Inside a service robot's base, four hexagon pillars, 17 mm across flats, end at (±112, ±125) mm from their common centre, with y to the rear. This deck lies on them and carries a 0.38 kg computer and a 0.14 kg converter. The column's foot, of 25 mm square tube, lies on the deck over the pillars and is bolted through it with M6 screws, so the column's load passes straight down.

The computer takes M4 screws at (72, 39) and (72, -83), the converter at (-72, 19) and (-72, -51). Cable bundles in grommets for 28 mm holes rise at (-40, ±88). The space is dry; the robot crosses door sills all day, and its mass is tight. 150 are needed a year.

The deck itself holds about half a kilogram, because the column's load only squeezes it between foot and pillars. Thin sheet is enough: 1.5 mm aluminium, laser-cut and folded, with no tool to pay for.

A flat 1.5 mm sheet would drum as the robot crosses sills. Both side edges are therefore folded down, 18 mm high overall, along the full 276 mm. At 270 mm wide, the folds pass outside the pillars.

The pillar holes are 6.6 mm for M6. At the four unit screws, 5.4 mm holes take pressed-in M4 nuts, since 1.5 mm of aluminium holds only two turns of thread and the units can then be changed from above. The grommet holes are 28 mm. Two windows, 90 x 40 and 50 x 60 mm with 12 mm corners, open the rear half.

The model, in CadQuery:

```python
"""Top deck. The pillars' common centre lies at (0, -100), and the sheet's underside on z = 0."""

import cadquery as cq


def four(x, y):
    return [(x, y), (-x, y), (-x, -y), (x, -y)]


def moved(places, *centres):
    """A pattern of holes, repeated at each centre."""
    return [(cx + x, cy + y) for cx, cy in centres for x, y in places]


CLEAR = {3: 3.4, 4: 4.5, 5: 5.5, 6: 6.6, 10: 10.5}  # clearance holes
CLINCH_HOLE = {3: 4.2, 4: 5.4}
DECK_T = 1.5
DECK_Y = -100
DECK = (0, DECK_Y)
PILLARS = moved(four(112, 125), DECK)
TOP_DECK = (270, 276)
DECK_EDGE = 18
GROMMET_HOLE = 28
TOP_GROMMETS = moved([(-40, 88), (-40, -88)], DECK)
TOP_WINDOWS = [((72, DECK_Y + 82), (90, 40)), ((-96, DECK_Y + 70), (50, 60))]
COMPUTER_AT = (72, DECK_Y - 22)
COMPUTER_SCREWS = [(0, -61), (0, 61)]
CONVERTER_AT = (-72, DECK_Y - 16)
CONVERTER_SCREWS = [(0, -35), (0, 35)]


def pan(wide, long, thick, edge):
    """A sheet with both edges folded down, with an inner radius of one thickness; its underside lies on 0."""
    base = cq.Workplane("XY", origin=(0, 0, thick - edge))
    outside = (
        base.box(wide, long, edge, centered=(True, True, False))
        .edges("|Y and >Z")
        .fillet(2 * thick)
    )
    inside = (
        base.box(wide - 2 * thick, long, edge - thick, centered=(True, True, False))
        .edges("|Y and >Z")
        .fillet(thick)
    )
    return outside.cut(inside)


TOP_NUTS = moved(COMPUTER_SCREWS, COMPUTER_AT) + moved(CONVERTER_SCREWS, CONVERTER_AT)

deck = pan(*TOP_DECK, DECK_T, DECK_EDGE).translate((*DECK, 0))

for at, size in TOP_WINDOWS:
    window = (
        cq.Workplane("XY")
        .box(*size, DECK_T, centered=(True, True, False))
        .edges("|Z")
        .fillet(12)
        .translate((*at, 0))
    )
    deck = deck.cut(window)

for d, places in [(CLEAR[6], PILLARS), (GROMMET_HOLE, TOP_GROMMETS), (CLINCH_HOLE[4], TOP_NUTS)]:
    deck = deck.cut(cq.Workplane("XY").pushPoints(places).circle(d / 2).extrude(DECK_T))

result = deck
```
